Design the screw that moves an actuator's rod by 200 mm. Zero is the front face of its bearing pair; forward is plus.

Behind zero: two bearings, 12 bore, 20 long together, held by an M10x1 lock nut 11.4 long that clamps with 7000 N. The cavity ends at −33.5. In front: a support washer 12.1x18x1.2, then a clutch hub that runs free on 15 mm up to 51.3, then a brake hub, 15 bore, from 51.5 to 60.5, with a 5 mm cross pin at 56.

The bronze nut is Tr18x8 (P4), 35.5 long. Its rear face travels from 63 to 263, plus 2.5 at each end. A stop washer (10.5 bore) at 301 and a sleeve (10.1 bore) follow, stacked up to 311 and held by an M6 screw.

Load: 5000 N both ways, 7400 N in a jam, 14.8 Nm, 180 rpm, greased. We cannot roll this thread. 3,000 a year.

Since the thread cannot be rolled, it is cut in fine passes on the lathe and its flanks are polished for the bronze nut. C45 suits both cutting and load.

The diameters step down from the thread toward the bearings, so every hub slides on from the rear: 18 at the thread, 15 for the hubs, 12 for the bearings, M10x1 for the lock nut. The shoulder lies at 1.2, against the support washer. The thread runs from 65 to 301, where the nut's front face ends its overtravel.

A pushing load could buckle the screw. With a 13.5 core over 300 mm the limit is about 37 kN. A pulling load passes the 8.6 groove at the bearings' rear end. With the lock nut's clamping added in full, that is 14,400 N / 58 mm² = 248 MPa at most.

The tip is 10 mm thick up to 311 for washer and sleeve, and tapped M6. The tapped end takes the tailstock's centre while the long thread is cut. A square mouth would give the centre no seat, so the hole has a 60° countersink, 7 mm across at the face. That leaves a ring 1 mm wide on the 9 mm end face for the washer under the M6 screw.

CAD program (build123d, mm):

```python
"""Lead screw."""

from math import ceil, dist, radians, tan
from build123d import *

PITCH = {3: 0.5, 4: 0.7, 5: 0.8, 6: 1}
DRILL_POINT = 140
BEARING, BEARING_AT = (12, 32, 10), 11  # 7201 B
SHOULDER_AT = BEARING_AT + 2 * BEARING[2]
SUPPORT_WASHER = (12.1, 18, 1.2)  # DIN 988 SS: the inner ring wants an abutment of 16.2 or more
LEAD, STARTS, FLANKS, GROOVE_TIP = 8, 2, 30, 1.45  # Tr18x8 (P4) to ISO 2904
SCREW_MAJOR = 18
SCREW_ROOT = 13.5
SHAFT, LOCK_THREAD, TIP_SCREW, TIP_TAP = 15, (10, 1), 6, 11  # the lock nut takes 12 Nm, 7 kN
TIP_CENTRE, CENTRE_ANGLE = 7, 60  # the countersink that seats the tailstock's centre: diameter at the face, included angle
BEARING_SEAT = BEARING[0] + 0.004  # k5
SHAFT_FROM, SHAFT_TO, THREAD_FROM, THREAD_TO, TIP_TO = SUPPORT_WASHER[2], 60, 65, 301, 311
SCREW_STEPS = [(LOCK_THREAD[0], -32.5, -19.8, 0.6, 0), (8.6, -19.8, -18.2), (BEARING_SEAT, -18.2, SHAFT_FROM - 1, 0.4, 0),
               (11.6, SHAFT_FROM - 1, SHAFT_FROM), (SHAFT - 0.03, SHAFT_FROM, SHAFT_TO, 0.15, 0),
               (13.2, SHAFT_TO, THREAD_FROM), (SCREW_MAJOR, THREAD_FROM, THREAD_TO, 0, 1), (10, THREAD_TO, TIP_TO, 0, 0.5)]
BRAKE_HUB_AT = 82.5
BRAKE_PIN = (5, 26)
BRAKE_PIN_Z = 4.5


def lean(height, angle):
    return height * tan(radians(angle))


def polygon(points, plane=Plane.XY, radius=0):
    area = sum(a[0] * b[1] - a[1] * b[0] for a, b in zip(points, points[1:] + points[:1]))
    with BuildSketch(plane) as sketch:
        Polygon(*(points if area > 0 else points[::-1]), align=None)
        if radius:
            fillet(sketch.vertices(), radius)
    return sketch.sketch


def contour(steps, inside=False):
    """The (diameter, z) corners along a table of steps."""
    points, way = [], 2 if inside else -2
    for d, start, end, *edges in steps:
        first, last = edges or (0, 0)
        for point in ((d + way * first, start), (d, start + abs(first)), (d, end - abs(last)), (d + way * last, end)):
            if not points or dist(point, points[-1]) > 1e-6:
                points.append(point)
    return points


def section(steps, bores=()):
    """The half section of a turned piece."""
    inner = contour(bores, inside=True) or [(0, steps[0][1]), (0, steps[-1][2])]
    return polygon([(d / 2, z) for d, z in contour(steps) + inner[::-1]], Plane.XZ)


def drilled(diameter, depth, mouth=0, thread=None):
    """A drilled hole down from the origin, with its point, a chamfer at the mouth and a thread (diameter, depth)."""
    top = (thread[0] if thread else diameter) / 2
    points = [(0, 0), *([(top + mouth, 0)] if mouth else []), (top, -mouth)]
    points += [(top, -thread[1]), (diameter / 2, -thread[1])] if thread else []
    with BuildPart() as hole:
        revolve(polygon([*points, (diameter / 2, -depth), (0, -depth - lean(diameter / 2, 90 - DRILL_POINT / 2))], Plane.XZ), Axis.Z)
    return hole.part


def tapped(size, depth):
    return drilled(size - PITCH[size], depth + 3 * PITCH[size], thread=(size, depth))


def thread_groove(root, crest):
    """One turn of a trapezoidal groove, from its root diameter out past its crest."""
    r0, r1 = root / 2, crest / 2 + (0.2 if crest > root else -0.2)
    w0, w1 = GROOVE_TIP / 2, GROOVE_TIP / 2 + lean(abs(r1 - r0), FLANKS / 2)
    with BuildLine() as path:
        Helix(LEAD, LEAD, r0)
    with BuildPart() as groove:
        sweep(polygon([(r0, -w0), (r1, -w1), (r1, w1), (r0, w0)], Plane.XZ), path.line, is_frenet=True)
    return groove.part


def groove_places(start, end):
    pitch = LEAD / STARTS
    return [(0, 0, start + k * pitch) for k in range(-STARTS, ceil((end - start) / pitch) + 1)]


with BuildPart() as screw:
    revolve(section(SCREW_STEPS[-2:-1]), Axis.Z)
    with Locations(*groove_places(THREAD_FROM, THREAD_TO)):
        add(thread_groove(SCREW_ROOT, SCREW_MAJOR), clean=False, mode=Mode.SUBTRACT)
    revolve(section(SCREW_STEPS[:-2]), Axis.Z, clean=False)
    revolve(section(SCREW_STEPS[-1:]), Axis.Z, clean=False)
    with Locations((0, 0, TIP_TO)):
        add(tapped(TIP_SCREW, TIP_TAP), clean=False, mode=Mode.SUBTRACT)
    centre = [(0, TIP_TO), (TIP_CENTRE / 2, TIP_TO), (0, TIP_TO - lean(TIP_CENTRE / 2, 90 - CENTRE_ANGLE / 2))]
    revolve(polygon(centre, Plane.XZ), Axis.Z, clean=False, mode=Mode.SUBTRACT)
    with Locations((0, 0, BRAKE_HUB_AT + BRAKE_PIN_Z - SHOULDER_AT)):
        Cylinder(BRAKE_PIN[0] / 2, BRAKE_PIN[1], rotation=(90, 0, 0), mode=Mode.SUBTRACT)

result = screw.part
```
